The last turning piece of a welding robot joins its gear and bearing to the tool, and lets a 22 mm torch cable through a clear bore of 41 mm. Behind the tool face lie a seal lip on 70 mm between 1 and 9 mm, a 60 mm bore bearing from 14 to 27 mm, and the gear, whose 64 mm hub presses on the bearing's rear and brings a 45 mm spigot 3 mm long and six M3 screws on a 54 mm circle. Tools locate on a 55 mm spigot 2 mm high and in a 45 H7 recess, with six M4 screws and a 4 mm pin at 31 mm radius; peak torque is 30 N m, the payload 6 kg with its centre 150 mm ahead, and the yearly need 400.

Everything sits round one axis, so the flange is turned from tube. C45 gives a firm seal track and threads that survive many tool changes, which aluminium would not.

The bearing's inner ring goes on the 60 mm rear part, against the shoulder of the 70 mm front part. The rear part ends 0.2 mm short of the ring's rear face, so the gear's hub clamps the ring and not the flange. A recess 3.5 mm deep takes the gear's spigot.

The bore is 41 mm, widened at the front to the 45 mm tool recess, 6 mm deep. The M4 threads have 10 mm of depth but only 2 mm of wall outside them, since the seal's diameter is fixed. The M3 threads from behind are turned 30° from them and end before they could meet.

CAD program (CadQuery, mm):

```python
"""Tool flange."""

import math
import cadquery as cq

FLANGE_X = 97  # wrist centre to the tool flange
LEAD_IN = 0.5  # chamfer of seats, spigots and shaft ends
PLAY = 0.03  # off the diameter of a spigot that slips into its seat
NIP = 0.2  # left open behind a clamping piece, so that it bears on the ring and not beside it
PITCH = {3: 0.5, 4: 0.7}


def revolved(profile):
    """Revolves a profile of (r, z) about the z axis."""
    return cq.Workplane("XZ").polyline(profile).close().revolve(360, (0, 0, 0), (0, 1, 0))


def tip(r, point=140):
    """The length of a drill's point."""
    return r / math.tan(math.radians(point / 2))


def tap(d, depth):
    """A blind tapped hole, down from the origin."""
    r, core, end = d / 2, (d - PITCH[d]) / 2, -depth - 2 * PITCH[d]
    return revolved([(0, 0), (r, 0), (r, -depth), (core, -depth), (core, end), (0, end - tip(core))])


def ream(d, depth):
    """A blind reamed hole, down from the origin."""
    r = d / 2
    return revolved([(0, 0), (r, 0), (r, -depth), (0, -depth - tip(r))])


TOOL_BORE = 41
J6_BEARING_X = 70
J6_BEARING = (60, 90, 13)
J6_SEAL = (70, 85, 8)
# radius, first angle, span, count
J6_GEAR_HOLES, TOOL_HOLES = (54 / 2, 30, 360, 6), (62 / 2, 0, 360, 6)
TOOL_PIN_AT, TOOL_PIN = (0, -31), (4, 18)
DISC_T = 6
FLANGE_BACK = J6_BEARING_X - FLANGE_X + NIP
TOOL_PIN_IN = (TOOL_PIN[1] - DISC_T) / 2  # how far the pin reaches into the flange; it passes an insulating disc, DISC_T thick, on the tool face and reaches as far into the torch's adapter beyond

bearing_r, seal_r, spigot_r = J6_BEARING[0] / 2, J6_SEAL[0] / 2, (55 - PLAY) / 2
bore_r, recess_r = TOOL_BORE / 2, 45 / 2
shoulder = FLANGE_BACK + J6_BEARING[2] - NIP

outside = [
    (bearing_r - LEAD_IN, FLANGE_BACK),
    (bearing_r, FLANGE_BACK + LEAD_IN),
    (bearing_r, shoulder),
    (seal_r - LEAD_IN, shoulder),
    (seal_r, shoulder + LEAD_IN),
    (seal_r, -LEAD_IN),
    (seal_r - LEAD_IN, 0),
    (spigot_r, 0),
    (spigot_r, 2 - LEAD_IN),
    (spigot_r - LEAD_IN, 2),
]
inside = [
    (recess_r + LEAD_IN, 2),
    (recess_r, 2 - LEAD_IN),
    (recess_r, -4),
    (bore_r + LEAD_IN, -4),
    (bore_r, -4 - LEAD_IN),
    (bore_r, FLANGE_BACK + 3.5 + LEAD_IN),
    (bore_r + LEAD_IN, FLANGE_BACK + 3.5),
    (recess_r, FLANGE_BACK + 3.5),
    (recess_r, FLANGE_BACK + LEAD_IN),
    (recess_r + LEAD_IN, FLANGE_BACK),
]

tool_tap = tap(4, 10.4).val()
gear_tap = tap(3, 8.5).val()
back = cq.Plane(origin=(0, 0, FLANGE_BACK), xDir=(1, 0, 0), normal=(0, 0, -1))

tool_holes = cq.Workplane("XY").polarArray(*TOOL_HOLES).eachpoint(lambda loc: tool_tap.moved(loc), True)
gear_holes = cq.Workplane(back).polarArray(*J6_GEAR_HOLES).eachpoint(lambda loc: gear_tap.moved(loc), True)
pin_hole = ream(TOOL_PIN[0], TOOL_PIN_IN + 1).translate((*TOOL_PIN_AT, 0))

result = revolved(outside + inside).cut(tool_holes).cut(pin_hole).cut(gear_holes)
```
